At the elbow of a worn robot arm, this bracket takes the drive's torque from its output hub into the upper arm's frame. With the elbow axis and the arm's centre line as datums, the hub's face lies 78 mm outside the centre line and has a 22 mm spigot 2 mm high, six M4 threads on a 41 mm circle and four 4 mm dowels, projecting 12 mm, on the same circle at 30, 150, 210 and 335 degrees, anticlockwise from the right, as seen from outside with the frame below; one thread lies at 0. The frame ends in a flat metal arc 40 mm from the axis, between 57 and 74 mm radius about the centre line, with 6.6 mm holes at 65 mm radius, 25 degrees each side of the middle; a 6 mm rod projects 9 mm from the arc's middle, and nuts on 12 mm washers stand 49.8 mm to each side. The wearer's arm needs the space inside 56 mm. Peak torque is 44 N m, and the yearly need is five.

The arm's clearance and the arc both suggest a curved wall, so the bracket is a shell from 57 to 73 mm radius. A 56 mm round boss brings it out to the hub's face at 78 mm.

The four dowels take the torque: 44 / (4 × 0.0205) = 537 N each. The M4 screws grip 10 mm of plastic, and their heads sink into the inner side, away from the arm.

At the foot, the two M6 bolts are 55 mm apart and see at most 44 / 0.055 = 800 N. Threads in plastic would not suit that. Each bolt therefore meets a steel nut and washer, slid into a slot above an 8 mm floor. The foot is 86 mm wide, which clears the side washers by 0.8 mm, and a middle hole leaves room for the rod's end.

I print it solid in PLA, standing on its foot. The dowel holes are drilled in a jig.

The model, in CadQuery:

```python
"""Elbow bracket.

The elbow axis is y and the arm's centre line z; -y points outward. The foot is below, as printed; on the hanging arm it is above.
"""

import math
import cadquery as cq

CLEAR = {2: 2.4, 2.5: 2.9, 3: 3.4, 4: 4.5, 5: 5.5, 6: 6.6}  # clearance holes
NUT_FLATS = {5: 8, 6: 10, 8: 13, 12: 18}
WASHER_D = 12
WASHER_T = 1.6
LEAD_IN = 0.5
SEAT_DOWEL_HOLE = 4.2  # 0.2 over the dowels, so that the spigot and all four enter at once
HUB_FACE = 34
HUB_SPIGOT_D = 22
HUB_SPIGOT_L = 2
HUB_BOLTS = 41
HUB_SCREWS = 6
HUB_GRIP = 10
HUB_WASHER_D = 9
HUB_DOWELS_AT = (30, 150, 210, 335)
ENCODER_OD = 55  # encoder ring round the hub, 2.5 behind its face
ELBOW_FACE = 112
ARC_IN = 57
TUBE_R = 65
BOLTS_AT = (-25, 25)
BRACKET_FOOT, BRACKET_W, BRACKET_TOP, BRACKET_OUT = 40, 86, 36, 73
TRAP_AT, TRAP_H = 32, 5  # slots in the brackets, each for a washer and a thin nut


def polar(r, angle):
    return r * math.cos(math.radians(angle)), r * math.sin(math.radians(angle))


def on_arc(r, angle, z=0):
    """A point round the arm's centre line; angle 0 is outward."""
    return (*polar(r, angle - 90), z)


HUB_DOWELS = [polar(HUB_BOLTS / 2, angle) for angle in HUB_DOWELS_AT]


def bracket_shape():
    reach = math.hypot(BRACKET_W / 2, BRACKET_FOOT)
    touch = math.degrees(math.acos(BRACKET_TOP / reach) - math.atan2(BRACKET_FOOT, BRACKET_W / 2))
    return (
        cq.Workplane("XZ")
        .moveTo(*polar(BRACKET_TOP, 180 - touch))
        .lineTo(-BRACKET_W / 2, -BRACKET_FOOT)
        .lineTo(BRACKET_W / 2, -BRACKET_FOOT)
        .lineTo(*polar(BRACKET_TOP, touch))
        .threePointArc((0, BRACKET_TOP), polar(BRACKET_TOP, 180 - touch))
        .close()
    )


def nut_trap(angle):
    flats = NUT_FLATS[6] + 0.3
    corner = flats / math.sqrt(3)
    outline = [
        (-corner, 0),
        (-corner / 2, -flats / 2),
        (5, -flats / 2),
        (10, -7),
        (10, 7),
        (5, flats / 2),
        (-corner / 2, flats / 2),
    ]
    plane = cq.Plane(origin=on_arc(TUBE_R, angle, -TRAP_AT), xDir=on_arc(1, angle), normal=(0, 0, 1))
    bolt = cq.Workplane("XY", origin=on_arc(TUBE_R, angle, -BRACKET_FOOT)).circle(CLEAR[6] / 2).extrude(20)
    trap = cq.Workplane(plane).polyline(outline).close().extrude(TRAP_H)
    seat = (
        cq.Workplane(plane)
        .center(5, 0)
        .slot2D(10 + WASHER_D + 0.4, WASHER_D + 0.4)
        .extrude(WASHER_T + 0.3)
    )
    return trap.union(seat).union(bolt)


face = ELBOW_FACE

seat, boss = face - HUB_FACE, ENCODER_OD / 2 + 1
bracket = (
    cq.Workplane("XY", origin=(0, 0, -BRACKET_FOOT))
    .circle(BRACKET_OUT)
    .circle(ARC_IN)
    .extrude(BRACKET_FOOT + BRACKET_TOP)
    .union(cq.Workplane("XZ", origin=(0, -ARC_IN, 0)).circle(boss - 0.5).extrude(seat - ARC_IN))
    .intersect(bracket_shape().extrude(face))
)

hub = cq.Workplane("XZ", origin=(0, -seat, 0))
bracket = (
    bracket.cut(hub.circle(HUB_SPIGOT_D / 2).extrude(-(HUB_SPIGOT_L + 0.5)))
    .faces("<Y")
    .edges(cq.selectors.RadiusNthSelector(0))
    .chamfer(LEAD_IN)
)
bracket = (
    bracket.cut(hub.pushPoints(HUB_DOWELS).circle(SEAT_DOWEL_HOLE / 2).extrude(-30))
    .cut(hub.polarArray(HUB_BOLTS / 2, 0, 360, HUB_SCREWS).circle(CLEAR[4] / 2).extrude(-HUB_GRIP))
    .cut(
        hub.workplane(offset=-HUB_GRIP)
        .polarArray(HUB_BOLTS / 2, 0, 360, HUB_SCREWS)
        .circle((HUB_WASHER_D + 0.6) / 2)
        .extrude(-30)
    )
)
for angle in (0, *BOLTS_AT):
    bracket = bracket.cut(nut_trap(angle))

result = bracket
```
